Where a 25.4 mm chromed rod leaves a hydraulic cylinder, this piece guides it, holds back oil at 207 bar (310 bar on test) and keeps wet out of a dry sensor chamber ahead. It bridges two blocks that meet at one plane: behind it, a 38.1 mm bore 16.5 mm deep in the head; ahead, a 44.5 mm pocket 8.6 mm deep, then a 38.1 mm bore to 26.5 mm. The front block takes the oil's thrust. A hanging clevis presses the rod sideways with up to 770 N. Fitters must be able to pull the piece out forwards with hand tools once the front block is off. It works outdoors; 450 are needed a year.

Phosphor bronze can guide the rod directly, so no separate bearing is needed. Behind the rod seal, 24 mm of plain 25.42 mm bore carries the 770 N at 1.3 MPa.

A 16 mm tail fills the head's bore and a 17.5 mm nose the front block's, so one piece lines up both. The 44 mm flange between them is trapped in the pocket. On test, oil pushes it with 31 × 633 mm² = 19.6 kN. The flange's front rim is 4 mm thick and sees 41 MPa in shear.

Behind that rim runs a 3 mm groove, where two levers lift the gland out.

Inside, from the oil outward, are the grooves for the rod seal and a wiper. Outside, the tail has room for an O-ring and a back-up ring, and the nose for an O-ring that keeps water from the sensor. Bore and tail are turned in one chucking, so the rod runs true to the head.

CAD program (CadQuery, mm):

```python
"""Gland. z = 0 is the front end of its nose, and z runs back towards the oil; the two blocks meet at z = 26."""

import cadquery as cq

FIT = 0.05  # a spigot or pilot is this much under its bore
LEAD_IN = 0.5
RING_GROOVE_W = 2.65
RING_GROOVE_DEPTH = 1.55
BACKUP_W = 1.5  # a back-up ring lies on the dry side of the O-ring that holds the oil
GLAND_D, GLAND_NOSE, GLAND_TAIL = 38.1, 17.5, 16
GLAND_FLANGE_D = 44
GLAND_FLANGE_T = 8.5
GLAND_RIM, PRY_W = 4, 3  # two levers lift the gland out by a groove behind the rim of its flange
GLAND_L = GLAND_NOSE + GLAND_FLANGE_T + GLAND_TAIL
GLAND_BORE, GLAND_MOUTH_D, GLAND_GROOVE_D = 25.42, 27.5, 31.8
GLAND_WIPER_Z, GLAND_WIPER_W, GLAND_SEAL_Z, GLAND_SEAL_W = 2, 4, 12, 5.5
GLAND_RING_Z, GLAND_NOSE_RING_Z = 32, 7.5  # one O-ring holds the oil in the head, the other keeps water out of the optical chamber


def ring(inner, outer, z, width):
    return cq.Workplane("XY", origin=(0, 0, z)).circle(outer / 2).circle(inner / 2).extrude(width)


def boss(d, z, length):
    return cq.Workplane("XY", origin=(0, 0, z)).circle(d / 2).extrude(length)


d = GLAND_D - FIT
gland = (
    boss(d, 0, GLAND_L)
    .edges("%CIRCLE")
    .chamfer(LEAD_IN)
    .union(boss(GLAND_FLANGE_D, GLAND_NOSE, GLAND_FLANGE_T))
    .cut(boss(GLAND_BORE, 0, GLAND_L))
    .faces(">Z")
    .edges(cq.selectors.RadiusNthSelector(0))
    .chamfer(LEAD_IN)
    .cut(boss(GLAND_MOUTH_D, 0, GLAND_WIPER_Z))
    .cut(boss(GLAND_GROOVE_D, GLAND_WIPER_Z, GLAND_WIPER_W))
    .cut(boss(GLAND_GROOVE_D, GLAND_SEAL_Z, GLAND_SEAL_W))
    .cut(ring(GLAND_D - 2 * RING_GROOVE_DEPTH, GLAND_D, GLAND_RING_Z, BACKUP_W + RING_GROOVE_W))
    .cut(ring(GLAND_D - 2 * RING_GROOVE_DEPTH, GLAND_D, GLAND_NOSE_RING_Z, RING_GROOVE_W))
    .cut(ring(d, GLAND_FLANGE_D, GLAND_NOSE + GLAND_RIM, PRY_W))
)

result = gland
```
